The control desk of a pile turner stands on a single column beside the machine. This part holds that column to the concrete floor. 20 are needed a year.

Datum is the column's axis; "front" is where the operator stands.
- The column is 80 mm square.
- The desk's front edge overhangs to 175 mm. The operator's toes need the floor free from 100 mm forward.
- The machine's cable arrives from the left along a line 230 mm behind the axis, then turns to the column. Bolts must not stand on that line.
- People lean on the desk: allow 500 N at 1 m height, in any direction.
- M10 floor bolts. Pallet trucks pass nearby, so it should be low.

A leaning operator makes 500 N m, which the floor bolts must hold at a decent spread while the front stays short. So the plate is offset: 75 mm in front of the column's axis and 295 mm behind it, 590 mm to the left and 100 mm to the right. That makes 370 x 690 mm.

Four 12 mm holes, 30 mm in from the edges, take the M10 bolts. They stand 310 mm apart front to back and 630 mm across. When the desk is pulled forward, the column tips over its front wall, 305 mm from the rear bolts: they share 500 / 0.305 = 1.6 kN, and the one near the column takes most of it. When the desk is pushed back, the thin plate bends and the column bears on the floor under its rear wall, only 85 mm behind the front bolts. The one near the column then takes nearly all of 500 / 0.085 = 5.9 kN, so the M10 bolts must be of a kind rated for at least 6 kN of pull each in the floor at hand. The rear pair is 265 mm behind the axis, clear of the cable's line at 230, and the cable lies on the plate for its last stretch.

I laser cut it from 8 mm S235, which welds to the column and is low enough to step over. The 15 mm corner radii are kinder to shoes and wheels.

The model, in build123d:

```python
"""Desk floor plate."""

import math
from build123d import *

DESK_X = (1230, 1580)
DESK_Y = 2500
DESK_MID = sum(DESK_X) / 2
DESK_FLOOR = (1110, 1480, 1910, 2600, 8)


def outline(*points):
    """A face through the corners (x, y), or (x, y, radius) where a corner is rounded."""
    spots, ends, edges = [Vector(p[0], p[1]) for p in points], [], []
    for k, (here, point) in enumerate(zip(spots, points)):
        back, ahead = (spots[k - 1] - here).normalized(), (spots[(k + 1) % len(spots)] - here).normalized()
        r, half = point[2] if len(point) > 2 else 0, math.radians(back.get_angle(ahead)) / 2
        ends.append((here + back * (r / math.tan(half)), here + (back + ahead).normalized() * (r / math.sin(half) - r) if r else None, here + ahead * (r / math.tan(half))))
    for k, (first, crown, last) in enumerate(ends):
        if (first - ends[k - 1][2]).length > 1e-6:
            edges.append(Edge.make_line(ends[k - 1][2], first))
        if crown:
            edges.append(Edge.make_three_point_arc(first, crown, last))
    face = Face(Wire(edges))
    return face if face.normal_at().Z > 0 else -face


def oblong(x0, x1, y0, y1, r=0):
    return outline((x0, y0, r), (x1, y0, r), (x1, y1, r), (x0, y1, r))


def bores(d, *spots):
    """Holes right through, along z."""
    with Locations(*spots):
        Cylinder(d / 2, 400, mode=Mode.SUBTRACT)


x0, x1, y0, y1, t = DESK_FLOOR
with BuildPart() as part:
    extrude(oblong(x0 - DESK_MID, x1 - DESK_MID, y0 - DESK_Y, y1 - DESK_Y, 15), t)
    bores(12, *((x - DESK_MID, y - DESK_Y) for x in (x0 + 30, x1 - 30) for y in (y0 + 30, y1 - 30)))  # for M10 floor anchors

result = part.part
```
